The nose of a driverless truck is closed by a curved steel skirt, which must come off for service without screw heads standing proud.

- Skirt: 4 mm sheet, inside radius 916 mm about a vertical axis. At each fixing place it has two 18 mm holes, one 58 mm above the other.
- Behind it stands a flat steel post with two M6 threads in line with those holes. Its face is 5.12 mm behind the skirt's inside, measured at the middle of the holes. The post reaches 21 mm below the lower thread and 25 mm above the upper one.
- Screws: M6 button heads, 10.5 mm across and 3.3 mm high.
- Skirt and bumper parts weigh about 9.5 kg on two such places; allow for shocks of 3 g.
- Needed: the piece between skirt and post, 400 a year.

The skirt's holes are wider than the screw heads, so the heads must bear on something behind the sheet. That is this piece: a flat 5 mm plate of S235, laser-cut and welded inside the skirt.

The heads are 3.3 high and sit within the sheet's 4 mm, so nothing stands proud. The plate is 30 wide, 6 more than the 18 mm hole on each side, and 90 high, which stays within the post. Over that width the skirt curves by only 15² / (2 x 916) = 0.12 mm, so the plate can stay flat. That 0.12 and its own 5 mm fill the 5.12 to the post.

Its two holes are 6.6, 58 apart, which gives a little play for lining up the skirt. A 3 g shock puts about 140 N on each plate, little for two M6 screws. Corners are rounded to 3.

CAD program (OpenSCAD, mm):

```openscad
// Skirt pad.

$fn = 96;

clear_m6 = 6.6;  // ISO 273, medium
skirt_screws = [85, 143];
pad_w = 30;
pad_t = 5;
pad_r = 3;
eps = 0.01;

// Sketch in y and z; it faces +x.
module front(x = 0) {
    translate([x, 0, 0]) rotate([90, 0, 90]) children();
}

module oblong(u0, u1, v0, v1, r) {
    translate([u0 + r, v0 + r])
        offset(r) square([u1 - u0 - 2 * r, v1 - v0 - 2 * r]);
}

difference() {
    front()
        linear_extrude(pad_t)
            oblong(-pad_w / 2, pad_w / 2, skirt_screws[0] - 16, skirt_screws[1] + 16, pad_r);

    for (z = skirt_screws)
        front(-eps)
            translate([0, z, 0])
                cylinder(d = clear_m6, h = pad_t + 2 * eps);
}
```
